- Props the outermost front post of a cockpit's tube frame against sideways force, on the riders' right. Seen from in front, that is the left.
- Datum: the point on a level steel foot plate where the prop's axis starts.
- It ends on the post's axis, 162 mm inward, 124 mm forward and 188 mm above the datum.
- The post is a 42.4 mm steel tube. It leans forward at 38° from the vertical, with no sideways lean.
- Worst load: a person pulling sideways on the frame with 900 N, all of it taken by this prop.
- It is joined for good to both neighbours and shakes with the platform.
- Ten are needed a year.

The distance between the two points is √(162² + 124² + 188²) = 277 mm. Only 162 / 277 of the prop's force acts sideways, so 900 N becomes 1.5 kN along it. A 35 × 2 mm tube has 207 mm² of metal, which gives 7 MPa. Its diameter is smaller than the post's, so the joint lies fully on the post.

The two end cuts are the real work. The lower end is sawn level, 47° off square, and stands flat on its plate for an even weld all round. The upper end is notched for the 42.4 mm post, which it meets at only 36°. That makes a long, slanted notch, and it has to be set at the right turn to the lower cut.

S235 tube welds readily to both neighbours.

The model, in FreeCAD:

```python
"""Left knee brace, as seen from in front of the cockpit. It lies along z from the datum, with its upper side toward +y."""

import math
import FreeCAD as App
import Part
from FreeCAD import Vector

UP = Vector(0, 0, 1)
WELD_GAP = 0.1  # root gap at notched tube ends

FOOT_T = 6
POST_X = 500
POST_D = 42.4
KNEE = (-813, 257)
POST_FOOT_Y = -620
BRACE_D = 35
WALL = 2
CROSSBAR_UNDER_KNEE = 80


def past(a, b, length):
    """So far beyond b on the line from a."""
    a, b = Vector(*a), Vector(*b)
    p = b + (b - a).normalize() * length
    return p.x, p.y


CROSSBAR_AT = past((POST_FOOT_Y, FOOT_T), KNEE, -CROSSBAR_UNDER_KNEE)
SHIN = Vector(0, POST_FOOT_Y - KNEE[0], FOOT_T - KNEE[1]).normalize()


def low_node(x):
    return Vector(x, *CROSSBAR_AT)


def rod(d, start, along, length):
    return Part.makeCylinder(d / 2, length, start, along)


# A straight tube from a to b
a = Vector(-662, -640, FOOT_T)
b = low_node(-POST_X)
length = (b - a).Length
run = (b - a).normalize()
x_dir = UP.cross(run).normalize()
y_dir = run.cross(x_dir)
slant = -math.degrees(run.getAngle(UP))

bar = rod(BRACE_D, Vector(0, 0, -50), UP, length + 50)
bar = bar.cut(rod(BRACE_D - 2 * WALL, Vector(0, 0, -51), UP, length + 52))

# It is sawn level where it starts on a foot plate
waste = Part.makeBox(200, 200, 300, Vector(-100, -100, -300))
waste.rotate(Vector(0, 0, 0), Vector(1, 0, 0), slant)
bar = bar.cut(waste)

# Fits the tube's end to the post that it meets
centre = Vector(0, 0, length)
along = Vector(SHIN.dot(x_dir), SHIN.dot(y_dir), SHIN.dot(run))
bar = bar.cut(rod(POST_D + 2 * WELD_GAP, centre - along * 150, along, 300))

result = bar.removeSplitter()
Part.show(result)
```
